Design the fixed middle section of a telescopic bag pole for a blood laboratory.

Heights are above the bench:

- Below it stands a fixed tube with a 17 mm bore, open at 489 mm. A plastic bush, made to suit, will be glued between the two.
- On top a glued plastic collar has its inner shoulder at 873 mm; the section ends there.
- Inside it a rod slides over its whole travel. The rod's stop sleeve is 12.7 mm across, and its plastic guide will be made to suit the bore.
- At the lowest setting that guide ends at 438 mm, and must still be inside.
- Bags bend the pole with about 1 N m.
- Bright, rust-free, wiped with alcohol.
- 200 a year.

Nothing here needs more than a straight tube, so the aim is a stock size that is sawn and deburred. Stainless 304 stays bright under alcohol without a coating.

A 15 × 1 mm tube has a 13 mm bore. The 12.7 mm sleeve runs in it with 0.15 mm on each side. That is at nominal size: a weld bead inside, or a wall 0.15 mm too thick, takes all of it. So the tube is ordered seamless or with its inner bead removed, and a 12.8 mm plug, 60 mm long, must pass through each sawn piece. Outside, 15 mm leaves 1 mm all round in the 17 mm bore, enough for a plastic bush.

The length comes from the rod's lowest setting. From the shoulder at 873 mm to the guide's end at 438 mm is 435 mm; 9 mm more gives 444 mm. The lower end then stands 60 mm inside the fixed tube, which is ample for the bush.

Bending is mild. The section modulus is 144 mm³, so 1 N m gives 1,000 / 144 = 7 MPa. The tube has no holes or threads, as both its neighbours are glued on.

The model, in CadQuery:

```python
"""Middle tube. Its lower end, 429 mm above the bench, lies on z = 0."""

import cadquery as cq

MID_D = 15
TUBE_WALL = 1
POLE_TOP = 489
MID_TOP = 873

MID_Z = POLE_TOP - 60

result = (
    cq.Workplane("XY")
    .circle(MID_D / 2)
    .circle(MID_D / 2 - TUBE_WALL)
    .extrude(MID_TOP - MID_Z)
)
```
